Needed: the link that carries torque from a tilt servo to the arm of a robot's head. 3,000 a year.

All sizes are about the servo's axis, from its output face:

- Servo output: 20 mm flange with a 6 mm centring bore, 3 mm deep, and four M3 threads, 7 mm deep, on a 14 mm circle.
- Head arm: 3 mm sheet whose near face is 7.5 mm away, with a 6.2 mm centre hole and four 3.4 mm holes on the same circle.
- Between them stands the end wall of a fixed cover, from 2.5 to 5 mm, with a hole of 22.5 mm. The link turns in it without touching.
- Torque 2 N m rated, 5 N m peak, in both directions; turn 55 degrees.
- Arm and servo must share one axis without adjustment.

Every feature is round about one axis, so the hub is turned from aluminium bar, from both ends, and its four holes are drilled in a jig.

The body is 20 mm in diameter, like the servo's flange, and 7.5 mm long. That leaves 1.25 mm all round in the cover's hole. A spigot of 5.95 mm, 2 mm long, stands on each end. One enters the servo's bore and the other the arm's hole, so the pieces find their common axis as they go together. Chamfers of 0.5 mm lead them in.

Four 3.4 mm holes run right through. Long M3 screws clamp arm and hub to the servo in one go, with no thread in the hub itself.

Friction carries the torque. Four screws at about 1.5 kN each, with a friction of 0.15 at 7 mm radius, hold 6.3 N m against the 5 N m peak.

The part in OpenSCAD (millimetres):

```openscad
// Drive hub. Reaches from the servo's flange through the cover's end wall to the head's arm, with a spigot into each.

$fn = 96;

OUTPUT_D = 20;
OUTPUT_CIRCLE = 14;
SPIGOT = [6, 2];  // diameter, length
ARM_U = 67.5;
UPRIGHT = [20, 40];
UPRIGHT_X = 70;
CLEAR_3 = 3.4;

INNER_X = UPRIGHT_X - UPRIGHT[0] / 2;
DRIVE_HUB_L = ARM_U - INNER_X;
SPIGOT_PLAY = 0.05;
CHAMFER = 0.5;
eps = 0.01;

// A cylinder up from the origin, chamfered at both ends.
module chamfered_rod(d, length, c) {
    r = d / 2;
    rotate_extrude()
        polygon([
            [0, 0], [r - c, 0], [r, c],
            [r, length - c], [r - c, length], [0, length]
        ]);
}

// Places its children evenly on a circle of diameter d.
module on_circle(d, count, start = 45) {
    for (k = [0 : count - 1])
        rotate([0, 0, start + 360 * k / count])
            translate([d / 2, 0, 0])
                children();
}

module hub() {
    difference() {
        union() {
            cylinder(d = OUTPUT_D, h = DRIVE_HUB_L);
            translate([0, 0, -SPIGOT[1]])
                chamfered_rod(SPIGOT[0] - SPIGOT_PLAY, DRIVE_HUB_L + 2 * SPIGOT[1], CHAMFER);
        }
        on_circle(OUTPUT_CIRCLE, 4)
            translate([0, 0, -eps])
                cylinder(d = CLEAR_3, h = DRIVE_HUB_L + 2 * eps);
    }
}

hub();
```
